A servo's gear pin is held at each end in a moulded plastic boss. The pin would dent the plastic, so each end gets a bush; one design serves both.

- Seat in the plastic: 2.97 mm diameter, 1.4 mm deep, blind, with a 0.2 mm lead-in.
- Pin: 1.48 mm. In one bush its knurled foot, 1.53 mm across and 1.2 mm long, is pressed in from the open side. In the other its plain tip slides in and out.
- Side load from the pin: up to 89 N.
- A gear's end face turns against the open side and must not rub on the plastic.
- 200,000 a year, two in each servo.

Bare, the pin's tip would press on the plastic with 89 N / (1.5 × 1.3 mm) = 46 MPa. An outside diameter of 3 mm over the 1.4 mm seat brings that down to 21 MPa.

The bush is 1.5 mm long, so it stands 0.1 mm out of its seat and the gear runs on brass. Brass also yields to the hard ridges of the pin's foot, which bite 0.015 mm a side into the 1.5 mm bore. The same bore gives the plain tip 0.02 mm of play, so one piece does both jobs.

The open end of the bore has a 0.3 mm lead-in for the pin and the closed end 0.1 mm. A 0.2 mm chamfer on the outside starts the bush in its seat. It is turned from bar, its outside is knurled to hold in the plastic, and the bore is sized last.

The part in FreeCAD (millimetres):

```python
"""Pin bush."""

import FreeCAD as App
import Part
from FreeCAD import Vector

LEAD_IN = 0.3
MIDDLE_BORE = 1.5
EDGE = 0.1  # broken edge of small turned pieces
BUSH_D = 3
BUSH_L = 1.5


def turned(profile):
    """A solid of revolution about z from (radius, z) corners."""
    points = [Vector(r, 0, z) for r, z in profile]
    face = Part.Face(Part.makePolygon(points + points[:1]))
    return face.revolve(Vector(0, 0, 0), Vector(0, 0, 1), 360)


def running_bore(d, length, below, above):
    """The bore for a gear pin, with a lead-in at each end."""
    return [(d / 2 + below, 0), (d / 2, below), (d / 2, length - above), (d / 2 + above, length)]


def bush_blank():
    """Its outside is knurled, to hold in the plastic; the ridges are left off"""
    return [(BUSH_D / 2 - 2 * EDGE, 0), (BUSH_D / 2, 2 * EDGE), (BUSH_D / 2, BUSH_L)], running_bore(MIDDLE_BORE, BUSH_L, EDGE, LEAD_IN)


outside, bore = bush_blank()

result = turned(outside + bore[::-1])
Part.show(result)
```
